- Closes the lower end of a coolant pump, lets liquid in from below and from the side, and takes the pull of two straps that hold the casing together.
- Datum: the flat underside of the lowest chamber's shoulder, 87 mm across. Depths are downward. The chamber is 0.8 mm sheet, and the shoulder's outer edge is rounded to a 1.6 mm radius; the cup's rim bears on this round.
- Centring: a fixed brim of 84.4 mm diameter, at 2.1 to 2.9 mm.
- Suction tube: mouth at 35 mm. Side openings must stay above it.
- Straps: 19 x 2 mm, at 90 and 270 degrees, 1,000 N each. Their hooks turn up through the cup's floor 34.3 to 36.3 mm from the axis and reach 49 mm deep.
- Strainer: a 63.2 mm disc, 0.8 mm thick, with tabs at ±37 degrees reaching 29.4 mm radius. A 3.5 mm tapping screw, head 2.9 mm high, sits at 180 degrees, 25.5 mm out. Nothing of it may stand below the cup.
- Four curved screens, 52 x 35 mm, cover the side openings.
- 8,000 a year, in emulsion.

The cup must be open to liquid yet carry 2,000 N. It is drawn in two steps from 1.2 mm 304 sheet; the floor is pierced and side slides cut the windows.

- **Wall:** 87 mm outside, like the chamber, with a bore of 84.6 mm that fits the brim with 0.1 mm a side.
- **Windows:** four, 40 x 21 mm, from 11 to 32 mm deep, so they end 3 mm above the tube's mouth. They leave posts about 26 mm wide, and the straps lie on two of these. If those two took everything, they would see 2,000 / (2 × 26 × 1.2) = 32 MPa.
- **Strap slots:** 20 mm long, right beside the recess wall. The inner edge backs the hook, and the outer edge sits in its eye. The 8 mm outer corner lets the strap wrap round.
- **Recess:** 3.8 mm deep, it hides the strainer and its screw head, 3.7 mm together.
- **Opening:** 60 mm across. Two lugs reach in to 27 mm radius to catch the tabs, and a third has a 2.7 mm pilot hole for the screw.

The model, in OpenSCAD:

```openscad
// Inlet cup, upright as in the pump. Heights (z) run upward from a plane 49 mm below the datum, so depth = 49 - z.

$fn = 180;
eps = 0.01;

STACK_R = 43.5;
FIRST_SEAM = 49;
CHAMBER_T = 0.8;
CUP_Z = 2;
CUP_CORNER = 8;
RECESS_R = 32.9;
RECESS_Z = 5.8;
CUP_T = 1.2;
CUP_TOP = FIRST_SEAM + 2 * CHAMBER_T - sqrt(CUP_T * (4 * CHAMBER_T - CUP_T));  // its plain rim bears on the lowest chamber's rounded shoulder
// behind the strainer
OPENING_R = 30;
LUG_R = 27;
LUG_W = 10;
SCREW_LUG_R = 21;
WINDOWS = 4;
WINDOW_L = 40;
WINDOW_H = 21;
WINDOW_Z = 27.5;
STRAINER_SCREW = 25.5;
TAB_ANGLE = 37;
PILOT_HOLE = 2.7;
STRAP_W = 19;
HOOK_SLOT = [34.2, 37.4];

function arc(centre, r, from, to, steps = 24) =
    [for (i = [0:steps]) let (a = from + (to - from) * i / steps) centre + r * [cos(a), sin(a)]];

// one face of the sheet, from the floor's inner edge to the rim; side is 1 for the inside, -1 for the outside
function cup_face(side) =
    let (
        half = CUP_T / 2,
        s = side * half,
        bend = CUP_T + half,
        corner = CUP_CORNER - half,
        wall = RECESS_R + half
    )
    concat(
        [[SCREW_LUG_R - 2, RECESS_Z + half + s]],
        arc([wall - bend, RECESS_Z + half - bend], bend + s, 90, 0),
        arc([wall + bend, CUP_Z + half + bend], bend - s, 180, 270),
        arc([STACK_R - CUP_CORNER, CUP_Z + CUP_CORNER], corner - s, 270, 360),
        [[STACK_R - half - s, CUP_TOP]]
    );

module cup_section() {
    outside = cup_face(-1);
    polygon(concat(cup_face(1), [for (i = [len(outside) - 1:-1:0]) outside[i]]));
}

module rounded_rectangle(size, r) {
    offset(r = r)
        square([size[0] - 2 * r, size[1] - 2 * r], center = true);
}

// the floor's opening, with two lugs for the strainer's tabs and one for its screw
module cup_opening() {
    difference() {
        circle(OPENING_R);
        for (lug = [[TAB_ANGLE, LUG_R], [-TAB_ANGLE, LUG_R], [180, SCREW_LUG_R]])
            rotate(lug[0])
                translate([lug[1] + 15 / 2, 0])
                    rounded_rectangle([15, LUG_W], 1.5);
    }
}

module window() {
    hull()
        for (side = [-1, 1])
            translate([side * (WINDOW_L - WINDOW_H) / 2, WINDOW_Z])
                circle(d = WINDOW_H);
}

difference() {
    rotate_extrude()
        cup_section();

    translate([0, 0, -eps])
        linear_extrude(CUP_CORNER + 2 + eps) {
            cup_opening();
            translate([-STRAINER_SCREW, 0])
                circle(PILOT_HOLE / 2);
            for (side = [-1, 1])
                translate([0, side * (HOOK_SLOT[0] + HOOK_SLOT[1]) / 2])
                    rounded_rectangle([STRAP_W + 1, HOOK_SLOT[1] - HOOK_SLOT[0]], 0.5);
        }

    for (i = [0:WINDOWS - 1])
        rotate(360 / WINDOWS * (i + 0.5))
            rotate([90, 0, 90])
                linear_extrude(STACK_R + 1)
                    window();
}
```
